- Short member in the welded frame of a large moving deck. It runs lengthwise between two neighbouring cross ribs.
- Datum: underside of the ribs, midway between them.
- Ribs: steel tubes 40 mm wide and 60 mm high, at a pitch of 437.5 mm. Both ends are welded to their flat sides.
- A 3 mm steel skin lies on top at z = 60 and is stitched to the frame from below.
- At some crossings a 12 mm pad for a leg is welded underneath, at z = 0, so the underside must be flush there.
- Worst load: 3.8 kN, half of one leg's peak push, at one end. The frame members beyond the ribs keep both ends level.
- The frame is painted after welding.
- 900 a year.

Skin above and pads below both need flush faces, so the stringer has to be 60 mm high like the ribs. A rectangular S235 tube, 40 × 60 mm with a 2 mm wall, does that and is light.

With both ends kept level and no help from the skin, it bends with 3.8 kN × 397.5 mm / 2 = 755 N m. With a section modulus of about 6,150 mm³ that is 123 MPa, about half of the steel's yield.

It is sawn square to 397.5 mm, the clear distance between ribs, and needs no other fitting. Welding closes both ends, so a 5 mm hole in the middle of the underside lets the hot air out. There it is out of sight, and the skin doesn't cover it.

The model, in FreeCAD:

```python
"""Stringer. The origin is at the middle of the tube, 30 mm above the datum on the ribs' underside."""

import math
import FreeCAD as App
import Part
from FreeCAD import Vector

VENT_D = 5  # lets the air out of a closed tube while it is welded
LEG_R = 875
RIB_W = 40
RIB_H = 60
RIB_PITCH = LEG_R / 2
RIB_SECTION = (RIB_W, RIB_H, 2, 4)
STRINGER_L = RIB_PITCH - RIB_W


def rounded_bar(length, w, h, r):
    """Solid bar along x, centred on the origin, its long edges rounded."""
    bar = Part.makeBox(length, w, h, Vector(-length / 2, -w / 2, -h / 2))
    return bar.makeFillet(r, [e for e in bar.Edges if e.BoundBox.XLength > length / 2])


def tube(section, length, start=0, end=0):
    """Rectangular tube along x, its ends mitred in plan."""
    w, h, wall, r = section
    blank = length + 2 * w
    outer = rounded_bar(blank, w, h, r)
    inner = rounded_bar(blank, w - 2 * wall, h - 2 * wall, r - wall)
    corners = [(-length / 2, -w, start), (length / 2, -w, end), (length / 2, w, end), (-length / 2, w, start)]
    points = [Vector(x + y * math.tan(math.radians(a)), y, -h) for x, y, a in corners]
    plan = Part.Face(Part.makePolygon(points + points[:1]))
    return outer.cut(inner).common(plan.extrude(Vector(0, 0, 2 * h)))


section = RIB_SECTION
length = STRINGER_L
mitre = 0

piece = tube(section, length, -mitre, mitre)
vent = Part.makeCylinder(VENT_D / 2, 2 * section[2], Vector(0, 0, -section[1] / 2))

result = piece.cut(vent)
Part.show(result)
```
